- Holds the cap of a disinfectant tank down on its gasket. It is undone by hand, without tools, for cleaning.
- Datum: the rim of the tank's neck, in HDPE, with an outside thread M104 × 3 that runs 19.5 down from the rim.
- The cap's flange is 100 across, and its top lies 4.7 above the rim once the gasket is squeezed. Inside the flange the cap rises as a disc 94.4 across, with a handle and a hose on it.
- A lifting eye on the tank's shoulder reaches up to 22 below the rim.
- Air pressure in the tank pushes the cap up with 83 N.
- The ring meets diluted disinfectant daily.
- Quantity: 200 a year.

The ring has to pull evenly and turn freely on a soft HDPE thread. Acetal slides well on it, does not rust, and turns cleanly from tube, but the chlorine or peracetic acid in many disinfectants makes it brittle until it cracks. Nobody changes the ring with the filling, so every ring must be turned from polypropylene instead, to the same sizes; it stands both when diluted, and runs well on HDPE too. A mould with an unscrewing core would not pay at 200 a year.

The thread reaches 19 mm down the neck, which spreads the load on the plastic and stops 3 mm above the lifting eye. A relief 4 mm wide at its upper end gives the threading tool room to run out.

Above it, a lip 3.3 thick narrows to 95. It passes over the cap's raised disc with 0.3 to spare on each side and presses on the outer 2.5 mm of the flange, right above the gasket. The 83 N is light work for it.

An outside diameter of 114 leaves 5 mm round the thread. The top edge is bevelled by 2.5, where the hand lies.

On a smooth outside a wet hand slips, and the ring cannot be counted on to come undone without tools. So twelve flutes, 2 deep, run from the lower edge up into the bevel, milled with a 12 mm cutter; they leave 3 mm round the thread and 2.7 at the relief.

CAD program (FreeCAD, mm):

```python
"""Cap ring. Z points up along the neck's axis; the rim of the tank's neck lies at z = 1028."""

import math

import FreeCAD as App
import Part
from FreeCAD import Vector

WALL = 3  # thickness of the cap's flange
TANK_NECK_R = 52
CAP_R = 57
CAP_Z0 = 1009
CAP_Z1 = 1036
CAP_T = 6.3
CAP_MOUTH_R = 47.5
RELIEF_W = 4
RELIEF_D = 0.6
FLUTES = 12
FLUTE_D = 12  # the cutter
FLUTE_DEEP = 2


def rod(d, z0, z1, x=0, y=0):
    """Round rod along z."""
    return Part.makeCylinder(d / 2, z1 - z0, Vector(x, y, z0))


shoulder = CAP_Z1 - CAP_T + WALL
ring = rod(2 * CAP_R, CAP_Z0, CAP_Z1)
ring = ring.makeChamfer(2.5, [e for e in ring.Edges if abs(e.CenterOfMass.z - CAP_Z1) < 0.01])

flute_r = CAP_R - FLUTE_DEEP + FLUTE_D / 2
for i in range(FLUTES):  # grip for a wet hand
    a = 2 * math.pi * i / FLUTES
    ring = ring.cut(rod(FLUTE_D, CAP_Z0, CAP_Z1, flute_r * math.cos(a), flute_r * math.sin(a)))

ring = ring.cut(rod(2 * TANK_NECK_R, CAP_Z0, shoulder))  # M104 x 3
ring = ring.cut(rod(2 * TANK_NECK_R + RELIEF_D, shoulder - RELIEF_W, shoulder))
ring = ring.cut(rod(2 * CAP_MOUTH_R, shoulder, CAP_Z1))

result = ring.removeSplitter()
Part.show(result)
```
